The return spring of a dial indicator is hooked to its plunger at one end. At the other it needs a fixed post in the aluminium case.

Requirements, with the floor of the case's pocket as datum:
- A plain hole of 2.0 mm diameter, 2 mm deep, is ready in the floor.
- The pocket is 4 mm wide, centred on the hole, and its round end is 1.6 mm from the hole's centre. The back cover lies 9.1 mm above the floor.
- The spring's hook, of 0.18 mm wire, must sit 2.1 mm above the floor and pull parallel to it with 0.13 to 0.62 N.
- The hook must go on by hand from the open back and not slip off when the spring slackens or shakes.
- The post must be fitted from the back without damage to the hook's seat.
- Quantity: 10,000 a year.

At 0.62 N strength decides nothing; fitting and hooking do. The post is turned and grooved from free-cutting brass rod, C360.

A spigot of 2.03 mm presses into the 2.0 mm hole with 0.03 mm of interference, led in by a 0.15 mm chamfer. Above it a collar, 3 mm across and 0.5 mm thick, lands on the pocket's floor and sets the height. The spigot is 1.7 mm long, which leaves 0.3 mm free at the bottom of the hole. At 2 mm it would be just as long as the hole is deep, and a slightly long spigot or shallow hole would stop it before the collar lands. The collar also takes the pressing force: a hollow punch passes over the 2 mm head and pushes on the collar alone, so the groove is never loaded. At 3 mm it still clears the pocket's end by 0.1 mm.

The hook sits in a neck of 1.4 mm diameter and 0.6 mm width, centred 2.1 mm above the floor. Its shoulders are 0.3 mm high, more than the wire's 0.18 mm, so a slack hook stays in. The head beyond is 0.8 mm long and ends 3.2 mm above the floor.

The model, in CadQuery:

```python
"""Spring anchor.

The origin is at the middle of the hook's neck. +Z points into the case, so the pocket's floor is at Z = 2.1 and the head at negative Z.
"""

import cadquery as cq

GRIP = 0.03
LEAD = 0.15  # lead-in chamfer
AXIS_Z = 8.5
RELIEF_Z = 10.6
HOOK_W = 0.6
ANCHOR_D = 2
ANCHOR_DEPTH = 2  # of the hole
ANCHOR_SPARE = 0.3  # free below the spigot, so that the collar lands first
ANCHOR_NECK_D = 1.4
ANCHOR_HEAD_L = 0.8
ANCHOR_COLLAR_D, ANCHOR_COLLAR_L = 3, 0.5  # a hollow punch presses on the collar, over the head

floor = RELIEF_Z - AXIS_Z
anchor = (
    cq.Workplane("XY", origin=(0, 0, -HOOK_W / 2 - ANCHOR_HEAD_L))
    .circle(ANCHOR_D / 2)
    .extrude(ANCHOR_HEAD_L)
    .faces(">Z")
    .workplane()
    .circle(ANCHOR_NECK_D / 2)
    .extrude(HOOK_W)
    .faces(">Z")
    .workplane()
    .circle(ANCHOR_D / 2)
    .extrude(floor - ANCHOR_COLLAR_L - HOOK_W / 2)
    .faces(">Z")
    .workplane()
    .circle(ANCHOR_COLLAR_D / 2)
    .extrude(ANCHOR_COLLAR_L)
    .faces(">Z")
    .workplane()
    .circle((ANCHOR_D + GRIP) / 2)
    .extrude(ANCHOR_DEPTH - ANCHOR_SPARE)
    .faces(">Z")
    .edges()
    .chamfer(LEAD)
)

result = anchor
```
